On a ride-on concrete machine, a petrol tank stands on the same steel deck as the engine, and a barrier must keep heat off the tank and leaked petrol away from the battery. Measured forward from the tank's front face, the tank's base reaches 6 mm, a battery opening in the deck begins at 20 mm and the silencer at 50 mm; two frame posts begin 90 mm behind that face. The tank's base is 572 mm wide, its fittings rise 264 mm above the deck, and the silencer's underside is 323 mm up. Engine vibration is constant, and 150 are needed a year.

The barrier has to stand in the 14 mm between the tank's base and the battery opening, so it is a single sheet: 2 mm DC01, laser-cut, bent, and powder coated only once it is welded to the deck. It is 580 mm wide, which leaves 2 mm at each end of the base. Its height of 385 mm tops the fittings by 121 mm and overlaps the silencer's lower part.

Both ends turn back 90 mm beside the tank. They stiffen the sheet against vibration, stop a leak from running round the ends, and finish just ahead of the posts. Each wing slopes down to 40 mm at its rear edge, which saves steel and leaves room for hands at the tank. There are no holes, so neither flame nor petrol has a way through. The straight lower edge takes a continuous weld to the deck, which makes the barrier a dam as well. The bead runs along the outer side only: the tank's base stands 1 mm behind the sheet and 2 mm inside the wings, so a bead there would keep the tank from seating.

The part in FreeCAD (millimetres):

```python
"""Heat shield. x = 0 is the sheet's front face, 9 mm ahead of the tank's front face; z = 0 is the top of the deck."""

import FreeCAD as App
import Part
from FreeCAD import Vector

SKIN, SKIN_R = 2, 2  # the sheet's thickness and inner bend radius
SHIELD_HALF = 290
SHIELD_H = 385
SHIELD_WING = 90


def block(front, half, radius):
    """A block from the wings' rear edges to x = front, with its upright front edges rounded."""
    box = Part.makeBox(SHIELD_WING + front, 2 * half, SHIELD_H, Vector(-SHIELD_WING, -half, 0))
    corners = [
        e for e in box.Edges
        if abs(e.CenterOfMass.x - front) < 1e-6 and abs(e.CenterOfMass.z - SHIELD_H / 2) < 1e-6
    ]
    return box.makeFillet(radius, corners)


shield = block(0, SHIELD_HALF, SKIN_R + SKIN).cut(block(-SKIN, SHIELD_HALF - SKIN, SKIN_R))

slope = Part.makePolygon([
    Vector(-SHIELD_WING, -SHIELD_HALF, 40),
    Vector(-20, -SHIELD_HALF, SHIELD_H),
    Vector(-SHIELD_WING, -SHIELD_HALF, SHIELD_H),
    Vector(-SHIELD_WING, -SHIELD_HALF, 40),
])
shield = shield.cut(Part.Face(slope).extrude(Vector(0, 2 * SHIELD_HALF, 0)))

result = shield
Part.show(result)
```
